- Rear half of a toy robot's forearm shell, round a claw drive; 50,000 a year.
- Datum: elbow end on the forearm's axis; y toward the hand, z rearward from the joint with the front half.
- Elbow: a 17 mm stub turns in it. Its 24 mm flange at y 2.5 to 4.4 keeps it in, and a rubber ring at y 8.5 gives friction. A notch in the flange, at the rear, gives 30° of turn each way.
- Gearbox: x -25 to 11.6, y 17.4 to 73, rear face at z 6.9.
- Crank: 26 mm disc at y 50, rear face at z 13.7. A lobe on its rim reaches 14.8 mm from its centre, and back to z 11.5.
- Pushrod: 8 x 3 mm, with a 16 mm wide yoke behind the crank; slides 4 mm along y. It runs at z 15.4, then on the axis from y 85; thrust 12 N.
- Wrist: 51.4 mm flange at y 94.9 to 96.4, with a 3.8 mm notch; must not turn. Its neck is 49.1 mm across its corners.
- Hose: 7 mm neck at y 49, on the +x side.
- Front half: screw bosses at (±19.5, 20) and (±19, 81).

Everything is laid in from the front, so this half is an open tray, injection-moulded in ABS with 2 mm walls, 1.4 mm at the step to the cuff. The solid clip outside, near the elbow, makes 4.5 mm and may sink; the gate goes near it, so that it packs. All ribs stand along the pull.

The barrel swells to 72 mm across near the crank, which clears the gearbox's corners, and narrows to a 56 mm cuff. Side knobs make room for the hose's end.

At the elbow, the end wall holds the stub's flange. A web behind it grips the rubber ring, and a small key limits the turn.

Ribs meet the gearbox's rear face at 0.05 mm. Others stand 0.3 mm behind the crank and 0.2 mm behind the pushrod, so neither can drift back. Near the wrist a cross wall has half of an 8.3 x 3.3 mm slot, which guides the rod on the axis.

The cuff's lip traps the wrist's flange, and a 3 mm rib enters its notch. Deep tubes take the screw heads, and socket the front half's bosses.

CAD program (CadQuery, mm):

```python
"""Claw back. Here y runs toward the elbow and z toward the front half, so the brief's y and z are negative; side +1 is the front half."""

from math import hypot, radians, tan
import cadquery as cq

WALL, RIB, DRAFT = 2.0, 1.2, 0.7
PLAY = 0.2  # between moulded pieces

THROUGH = 2.8
BOSS = 5.5
TUBE = 8.2
WELL = 5.4
SEAT = 2.0
SOCKET_DEEP = 1.2
STUB_R = 8.5
RING_R = 8
RING_CORD = 1.5
RING_DEPTH = 8.5
KEY_R, KEY_HALF = RING_R + 0.8 * RING_CORD, 1
BOX_Z = (-7.9, 17)
CUP_R = 13
CUP_Z = (17.3, 22.2, 23.8)
LOBE_END = 21.6
COLLAR_D = 7
BARREL = [(18, -0.4), (24, -4), (30, -13), (34.5, -29), (36, -47), (34.8, -69), (30.5, -88)]
KNOB_Y, KNOB_D, KNOB_X = -49, 19, 40.5
CLAW_CUFF = (28, -99)
FOREARM_BAND = (-40, 40, -12.5, -8)
FOREARM_CLIP = [(2.5, -15), (3.8, -6), (-3.8, -6), (-2.5, -15)]
CLAW_SCREWS = [(-19.5, -20), (19.5, -20), (-19, -81), (19, -81)]
CRANK_Y = -50
CLAW_BOX_Z = 10.1
YOKE_Z = -15.4
ROD_WIDE = 8
ROD_THICK = 3


def prism(x0, x1, y0, y1, z0, z1, draft=DRAFT):
    """A rectangle that narrows from z0 to z1; a negative draft widens it."""
    wide, long = abs(x1 - x0), abs(y1 - y0)
    less = 2 * abs(z1 - z0) * tan(radians(draft))
    return (
        cq.Workplane("XY", origin=((x0 + x1) / 2, (y0 + y1) / 2, z0))
        .rect(wide, long)
        .workplane(offset=z1 - z0)
        .rect(wide - less, long - less)
        .loft(ruled=True)
        .val()
    )


def pin(x, y, d, z0, z1, draft=DRAFT):
    """A round post of diameter d at z0, which narrows toward z1; a negative draft widens it."""
    at = cq.Location(cq.Plane((x, y, z0), (0.6, 0.8, 0), (0, 0, z1 - z0)))
    high = abs(z1 - z0)
    if draft:
        post = cq.Solid.makeCone(d / 2, d / 2 - high * tan(radians(draft)), high)
    else:
        post = cq.Solid.makeCylinder(d / 2, high)
    return post.moved(at)


def block(x0, x1, y0, y1, z0, z1):
    return (
        cq.Workplane("XY", origin=(min(x0, x1), min(y0, y1), min(z0, z1)))
        .box(abs(x1 - x0), abs(y1 - y0), abs(z1 - z0), centered=False)
        .val()
    )


def rib(x0, x1, y0, y1, tip=0.1):
    """A rib from its free edge to the wall."""
    return prism(x0, x1, y0, y1, -tip, -60, -DRAFT)


def inset(points, wall):
    """A profile moved inward."""
    out = []
    for k, (r, y) in enumerate(points):
        (r0, y0), (r1, y1) = points[max(k - 1, 0)], points[min(k + 1, len(points) - 1)]
        out.append((r + wall * (y1 - y0) / hypot(r1 - r0, y1 - y0), y - wall * (r1 - r0) / hypot(r1 - r0, y1 - y0)))
    return out


def barrel(cuff, wall=0.0):
    """A forearm's body, cuff and side knobs."""
    (r, end), curve = cuff, inset(BARREL, wall)
    shape = (
        cq.Workplane("XY")
        .moveTo(0, 0.3 - wall)
        .lineTo(*curve[0])
        .spline(curve[1:], includeCurrent=True)
        .lineTo(r - wall, curve[-1][1] - 1.5)
        .lineTo(r - wall, end + 0.6 + wall)
        .lineTo(0, end - 0.3 + wall)
        .close()
        .revolve(180, (0, 0, 0), (0, 1, 0))
    )
    for s in (-1, 1):
        knob = (
            cq.Workplane("XY")
            .polyline([
                (s * 30, KNOB_Y),
                (s * 30, KNOB_Y + KNOB_D / 2 + 1 - wall),
                (s * (KNOB_X - 1.5 - wall * 0.7), KNOB_Y + KNOB_D / 2 - wall),
                (s * (KNOB_X - 0.3 - wall), KNOB_Y + KNOB_D / 2 - 1.5 - wall),
                (s * (KNOB_X - wall), KNOB_Y),
            ])
            .close()
            .revolve(180, (0, KNOB_Y, 0), (-1, KNOB_Y, 0))
        )
        shape = shape.union(knob)
    return shape


def barrel_band(field, lift):
    """A field that stands out from a forearm's body."""
    curve = inset(BARREL, -lift)
    return (
        cq.Workplane("XY")
        .moveTo(0, curve[0][1])
        .lineTo(*curve[0])
        .spline(curve[1:], includeCurrent=True)
        .lineTo(0, curve[-1][1])
        .close()
        .revolve(180, (0, 0, 0), (0, 1, 0))
        .intersect(field)
    )


bosses = [pin(x, y, TUBE, SOCKET_DEEP, -60, -DRAFT) for x, y in CLAW_SCREWS]

# The web that grips a stub's friction ring, and the key that stops it
socket_ribs = [
    rib(-30, 30, -RING_DEPTH - 1.1, -RING_DEPTH + 1.1, -0.5),
    rib(-KEY_HALF, KEY_HALF, -RING_DEPTH, -1, KEY_R + 0.05),
]

lid, under, wide = BOX_Z[1] - CLAW_BOX_Z + 0.05, -YOKE_Z + ROD_THICK / 2 + PLAY, ROD_WIDE / 2 + 0.15
cup = pin(0, CRANK_Y, 2 * CUP_R + 0.2, CLAW_BOX_Z - CUP_Z[2] - 0.3, 0, -8)
ribs = [
    rib(-22, -17, CRANK_Y - 11, CRANK_Y - 9.8, lid),
    rib(-2, 6, CRANK_Y + 20, CRANK_Y + 21.2, lid),
    rib(6, 11, CRANK_Y - 21, CRANK_Y - 19.8, lid),
    *(rib(s * 5.4, s * 6.6, CRANK_Y - 7, CRANK_Y + 7, under) for s in (-1, 1)),
    *(rib(s * 9.5, s * 10.7, CRANK_Y - 4, CRANK_Y + 4, CUP_Z[2] - CLAW_BOX_Z + 0.3) for s in (-1, 1)),  # the crank lies on them
    *(rib(s * 10, s * (CUP_R + 1.8), CRANK_Y - RIB / 2, CRANK_Y + RIB / 2, LOBE_END + 0.3 - CLAW_BOX_Z).cut(cup) for s in (-1, 1)),  # and between these
    rib(-7, 11, CRANK_Y - 21, CRANK_Y - 19.8, 13).cut(block(-wide, wide, -80, -60, 0, -under)),
]
guide = rib(-40, 40, -91.6, -90, 0).cut(
    block(-ROD_WIDE / 2 - 0.15, ROD_WIDE / 2 + 0.15, -95, -85, -ROD_THICK / 2 - 0.15, ROD_THICK / 2 + 0.15)
)

# A shell's room, less the ribs and bosses that stand in it
room = barrel(CLAW_CUFF, WALL).val().cut(
    *bosses,
    *socket_ribs,
    *ribs,
    guide,
    rib(-1.5, 1.5, -98, -91, 23.6),
    *(rib(s * 12, s * 13.4, -94.55, -91, 5) for s in (-1, 1)),
)

band = prism(*FOREARM_BAND, 1, -60)
clip = (
    cq.Workplane(cq.Plane((0, 0, 1), (-1, 0, 0), (0, 0, -1)))
    .placeSketch(cq.Sketch().polygon([*FOREARM_CLIP, FOREARM_CLIP[0]]).vertices().fillet(1).reset())
    .extrude(61, taper=DRAFT)
)

forearm = (
    barrel(CLAW_CUFF)
    .union(barrel_band(cq.Workplane(obj=band), 0.7))
    .union(barrel_band(clip, 2.5))
    .cut(room)
)

# What stands beyond the parting plane
for x, y in CLAW_SCREWS:
    forearm = forearm.union(cq.Workplane(obj=pin(x, y, TUBE, SOCKET_DEEP, 0, -DRAFT)))

for x, y in CLAW_SCREWS:
    forearm = (
        forearm
        .cut(pin(x, y, WELL, -SEAT, -70, -DRAFT))
        .cut(pin(x, y, THROUGH, 1, -SEAT - 1, 0))
        .cut(pin(x, y, BOSS + PLAY, 0, 2, -DRAFT))
    )

bore_r = STUB_R + 0.15
socket_bore = (
    cq.Workplane("XY")
    .polyline([(0, 1), (bore_r, 1), (bore_r, -6), (KEY_R, -6), (KEY_R, -11), (0, -11)])
    .close()
    .revolve(360, (0, 0, 0), (0, 1, 0))
    .rotate((0, 0, 0), (0, 1, 0), 45)
)
mouth = cq.Workplane(cq.Plane((0, CLAW_CUFF[1] - 2, 0), (0, 0, 1), (0, 1, 0))).circle(24.8).extrude(5)
collar = cq.Workplane(cq.Plane((KNOB_X - 5, KNOB_Y, 0), (0, 0, 1), (1, 0, 0))).circle(COLLAR_D / 2).extrude(8)

result = forearm.cut(socket_bore).cut(mouth).cut(collar)
```
